A magnetic ring with five poles closes each phase of our 15 mm can motor at the middle. The same piece, turned over, closes the other phase, and the two lie back to back. They must centre the halves on each other and fix their angle.

Datum is the plane where they touch; angles run counterclockwise from the terminals, seen from the phase's own side.

- The shell is 14 across inside. Its rim ends at the datum, with a notch 1.56 wide and 0.5 deep at 180°.
- The shell's poles stand at 45° and every 72°; yours go midway.
- The bobbin starts 0.5 above the datum; its bore is 9.4, with a 0.7 chamfer.
- The terminal block's inner face is 6.25 from the axis at 0°.
- The magnet is 7.5 across and needs a 0.25 gap.
- The shell's closed end is 4.8 above the datum. The bush or bearing seated in it has lobes midway between the shell's poles, which reach down to 3.85 above the datum.

It may reach 90 °C. Quantity: 40,000 a year.

This is a flat ring with bent-up poles, so a progressive die makes it from 0.5 mm low-carbon steel, which fills the space under the bobbin. At 13.94 mm it drops into the shell with 0.03 all round.

The five claws start at 9°, rise to 3.6 mm and taper from 2.4 to 0.9. Their inner faces form a bore of 8, and their tips stop 0.7 short of the shell's bottom sheet and 0.25 short of the lobes of the bush or bearing.

A flat 6.2 mm from the axis clears the terminal block by 0.05. Opposite it, a tab 1.5 wide sits in the shell's notch and fixes the angle within each phase.

Between the phases, a half-sheared dimple of 0.7 mm enters a 0.75 hole in the other ring. Dimple and hole lie on opposite sides, 6.1 from the axis, so two equal pieces lock together when one is turned over. The dimple stands 0.3 out, less than the sheet it enters.

The part in build123d (millimetres):

```python
"""Inner yoke. The seam is on z = 0."""

from build123d import *

MOTOR_D = 15
KEY_W = 1.5  # opposite the terminals, a tab of each yoke lies in a notch of its cup's rim
IRON = 0.5  # sheet of cups and yokes
STATOR_BORE = 8
OPENING_D = 10.4  # between the claws' roots
CLAWS = 5  # on each cup and yoke: 20 steps a turn
STEP_ANGLE = 360 / (4 * CLAWS)
YOKE_CLAW_ANGLE = STEP_ANGLE / 2  # the rear half is turned over, so the phases lie one step apart
CLAW_H = 3.6
CLAW_ROOT_W = 2.4
CLAW_TIP_W = 0.9
CLAW_R = 0.4
YOKE_D = MOTOR_D - 2 * IRON - 0.06
YOKE_FLAT = 6.2  # from the axis; keys the yoke to the terminal block
KEY_END = MOTOR_D / 2 - 0.1
DIMPLE_D = 0.7  # back to back, each yoke's dimple enters the other's hole: they centre the halves and set the step between them
DIMPLE_H = 0.3
DIMPLE_HOLE_D = 0.75
DIMPLE_Y = 6.1
ON_BASE = (Align.CENTER, Align.CENTER, Align.MIN)
FROM_LEFT = (Align.MIN, Align.CENTER)


def claw_plate(diameter, first_angle):
    """A ring of stator iron on z = 0, with five tapered claws bent up round the bore."""
    outer_r = CLAW_R + IRON
    root = STATOR_BORE / 2 + outer_r
    with BuildPart() as claw:
        with BuildSketch(Plane.XZ):
            with Locations((root, outer_r)):
                Circle(outer_r)
                Circle(CLAW_R, mode=Mode.SUBTRACT)
                Rectangle(outer_r, outer_r, align=Align.MAX, mode=Mode.INTERSECT)
            with Locations((root, 0)):
                Rectangle(IRON, IRON, align=Align.MIN)
        extrude(amount=CLAW_ROOT_W / 2, both=True)
        with BuildSketch(Plane.YZ.offset(STATOR_BORE / 2)):
            Polygon((-CLAW_ROOT_W / 2, outer_r), (CLAW_ROOT_W / 2, outer_r), (CLAW_TIP_W / 2, CLAW_H), (-CLAW_TIP_W / 2, CLAW_H), align=None)
        extrude(amount=IRON)
    with BuildPart() as plate:
        Cylinder(diameter / 2, IRON, align=ON_BASE)
        Hole(OPENING_D / 2)
        with PolarLocations(0, CLAWS, first_angle):
            add(claw.part)
    return plate.part


plate = claw_plate(YOKE_D, YOKE_CLAW_ANGLE)
with BuildPart() as yoke:
    add(plate)
    split(bisect_by=Plane.YZ.offset(YOKE_FLAT), keep=Keep.BOTTOM)
    with BuildSketch():
        with Locations((-KEY_END, 0)):
            Rectangle(KEY_END - YOKE_FLAT, KEY_W, align=FROM_LEFT)
    extrude(amount=IRON)
    with Locations((0, -DIMPLE_Y)):
        Hole(DIMPLE_HOLE_D / 2)
    with Locations((0, DIMPLE_Y, -DIMPLE_H)):  # half-sheared
        Cylinder(DIMPLE_D / 2, DIMPLE_H, align=ON_BASE)
        with Locations((0, 0, IRON)):
            Cylinder(DIMPLE_D / 2, DIMPLE_H, align=ON_BASE, mode=Mode.SUBTRACT)

result = yoke.part
```
